- Encloses the back and sides of a finger's first link; 400 a year.
- Datum (mm): knuckle axis; z along the finger, y toward its pad, x across.
- Side plates: outer faces x ±6.3, M1.6 threads at (y, z) = (-0.3, 9.7) and (-0.3, 29.7).
- Gear housing: |x| up to 4.8, back at y -7.6 as far as z 40, sloping to y -6.4 at z 45.8. A screwdriver must reach a worm's end there when the finger is bent.
- Two rod ends, 6.8 across, centred at x ±5.6, (y, z) = (-4.9, -4.9), with a horn between them 5.8 wide. They turn 90° against this part.
- Next link: round cheeks 6.6 in radius about (4, 40).
- A plug 5.4 x 1.2 with four wires enters from the back near z 4.
- A palm-side cover meets it at y 4.4.
- Neighbouring fingers stand 22.5 away.
- Knocks, dry rooms.

This is a skin that has to dodge moving parts, with no load beyond knocks. Resin printing gives the shape without a mould, back upward so that the supports stand inside.

It is a channel 19 mm wide, which leaves 3.5 mm to the next finger. The sides are 1.3 mm thick and the back 0.8 mm, with 0.2 mm over the gear housing. Beyond z = 40 the back runs on as a sloping hood over the worm. Its end is open, so a screwdriver gets in once the next link has bent away.

Scoops of 4.1 mm radius clear the rod ends by 0.7 mm through their whole turn. Between them a curved tongue, 5.4 mm wide, covers the horn. Round cut-outs of 7 mm radius leave 0.4 mm to the next link's cheeks.

Four countersunk M1.6 screws pull inner bosses against the side plates, so the thin sides don't bow. The slot for the wires is 5.8 x 2.2 mm and lets the plug through.

CAD program (CadQuery, mm):

```python
"""Base cover."""

import math
import cadquery as cq

SUNK_HEAD = {1.6: 3, 2: 3.8}  # countersunk screws with a cross recess
MIDDLE_JOINT = (4, 40)
CRANK = (-4.9, -4.9)
HORN_HALF = 2.9
CORE_HALF = 4.8
PLATE_T = 1.5
BASE_COVER_SCREWS, BASE_BOSS_R = ((-0.3, 9.7), (-0.3, 29.7)), 1.5
BASE_HALF = 9.5
BASE_BACK = -8.6
BASE_SEAM = 4.4
BASE_LEDGE = 0.3
BASE_WALL, COVER_SKIN, COVER_GAP = 1.3, 0.8, 0.2
HOOD_Z, NOSE_DROP = 40, 1.2
SCOOP_R = 4.1
WIRE_SLOT = (5.8, 3.1, 5.3)  # width, from, to; wide enough for the plug of the wires
HOUSING_END = 45.8
MIDDLE_CHEEK_R = 6.6
SIDES = (-1, 1)


def base_section(z, top_half, shoulder, blend, top=BASE_BACK):
    """A small ledge runs along each side, under the slope."""
    ledge = BASE_HALF - BASE_LEDGE
    slope = math.atan2(shoulder - top, ledge - top_half)
    setback = blend * math.tan(slope / 2)
    u, v = top_half + setback * math.cos(slope), top + setback * math.sin(slope)
    return (
        cq.Workplane("XY", origin=(0, 0, z))
        .moveTo(BASE_HALF, BASE_SEAM)
        .lineTo(BASE_HALF, shoulder)
        .lineTo(ledge, shoulder)
        .lineTo(u, v)
        .tangentArcPoint((top_half - setback, top), relative=False)
        .lineTo(setback - top_half, top)
        .tangentArcPoint((-u, v), relative=False)
        .lineTo(-ledge, shoulder)
        .lineTo(-BASE_HALF, shoulder)
        .lineTo(-BASE_HALF, BASE_SEAM)
        .close()
        .val()
    )


inner, skin = BASE_HALF - BASE_WALL, BASE_BACK + COVER_SKIN
rows = (
    (CRANK[1] - 4, 5.2, -6.1, 3),
    (28, 5.2, -4.7, 1),
    (HOOD_Z, 6.6, -4.4, 0.6),
    (HOUSING_END, 5.6, -3.4, 1, BASE_BACK + NOSE_DROP),
)
cover = cq.Workplane(obj=cq.Solid.makeLoft([base_section(*row) for row in rows], True))

cavity = (
    cq.Workplane("XY", origin=(0, 0, CRANK[1] - 5))
    .polyline([
        (inner, BASE_SEAM + 1), (inner, -4.4), (CORE_HALF + 0.1, skin),
        (-CORE_HALF - 0.1, skin), (-inner, -4.4), (-inner, BASE_SEAM + 1),
    ])
    .close()
    .extrude(HOOD_Z - CRANK[1] + 5)
)
nose = (
    cq.Workplane("YZ")
    .polyline([(skin, HOOD_Z), (skin + NOSE_DROP, HOUSING_END), (10, HOUSING_END), (10, HOOD_Z)])
    .close()
    .extrude(CORE_HALF + 0.1, both=True)
)
cheeks = (
    cq.Workplane("YZ")
    .center(*MIDDLE_JOINT)
    .circle(MIDDLE_CHEEK_R + 0.4)
    .extrude(BASE_HALF, both=True)
)
hood = (
    cq.Workplane("YZ")
    .polyline([
        (10, MIDDLE_JOINT[1]), (-4, MIDDLE_JOINT[1]), (-5.4, HOOD_Z + 2.5),
        (-6, HOUSING_END), (10, HOUSING_END),
    ])
    .close()
    .extrude(BASE_HALF, both=True)
)
cover = cover.cut(cavity).cut(nose).cut(cheeks).cut(hood)

for side in SIDES:
    bosses = (
        cq.Workplane("YZ", origin=(side * (CORE_HALF + PLATE_T), 0, 0))
        .pushPoints(BASE_COVER_SCREWS)
        .circle(BASE_BOSS_R)
        .extrude(side * (BASE_HALF - CORE_HALF - PLATE_T))
    )
    outside = cq.Workplane(cq.Plane((side * BASE_HALF, 0, 0), (0, side, 0), (side, 0, 0)))
    cover = (
        cover.union(bosses)
        .copyWorkplane(outside)
        .pushPoints([(side * y, z) for y, z in BASE_COVER_SCREWS])
        .cskHole(1.6 + 0.2, SUNK_HEAD[1.6], 90, depth=BASE_HALF - CORE_HALF)
    )

setback = 3 * math.tan(math.radians(22.5))
corner = (BASE_SEAM - 3, -3.6)
end = (
    cq.Workplane("YZ")
    .moveTo(skin - 2, CRANK[1])
    .lineTo(*CRANK)
    .lineTo(CRANK[0] + 1, corner[1])
    .lineTo(corner[0] - setback, corner[1])
    .tangentArcPoint(
        (corner[0] + setback * math.sqrt(0.5), corner[1] + setback * math.sqrt(0.5)),
        relative=False,
    )
    .lineTo(BASE_SEAM + 1, 0.4)
    .lineTo(BASE_SEAM + 1, -10)
    .lineTo(skin - 2, -10)
    .close()
    .extrude(BASE_HALF, both=True)
)
cover = cover.cut(end)

for side in SIDES:  # scoops for the rod ends
    scoop = (
        cq.Workplane("YZ", origin=(side * (HORN_HALF - COVER_GAP), 0, 0))
        .center(*CRANK)
        .circle(SCOOP_R)
        .extrude(side * (BASE_HALF - HORN_HALF + COVER_GAP))
    )
    cover = cover.cut(scoop)

outer_r, inner_r = CRANK[0] - BASE_BACK, CRANK[0] - skin
tongue = (
    cq.Workplane("YZ")
    .center(*CRANK)
    .moveTo(-outer_r, 0)
    .threePointArc((-outer_r * math.sqrt(0.5), -outer_r * math.sqrt(0.5)), (0, -outer_r))
    .lineTo(0, -inner_r)
    .threePointArc((-inner_r * math.sqrt(0.5), -inner_r * math.sqrt(0.5)), (-inner_r, 0))
    .close()
    .extrude(HORN_HALF - COVER_GAP, both=True)
)
cover = cover.union(tongue)

width, z0, z1 = WIRE_SLOT
wire_slot = (
    cq.Workplane("XY")
    .box(width, COVER_SKIN + 1.5, z1 - z0, centered=(True, False, False))
    .edges("|Y")
    .fillet(0.5)
    .translate((0, BASE_BACK - 1, z0))
)
result = cover.cut(wire_slot)
```
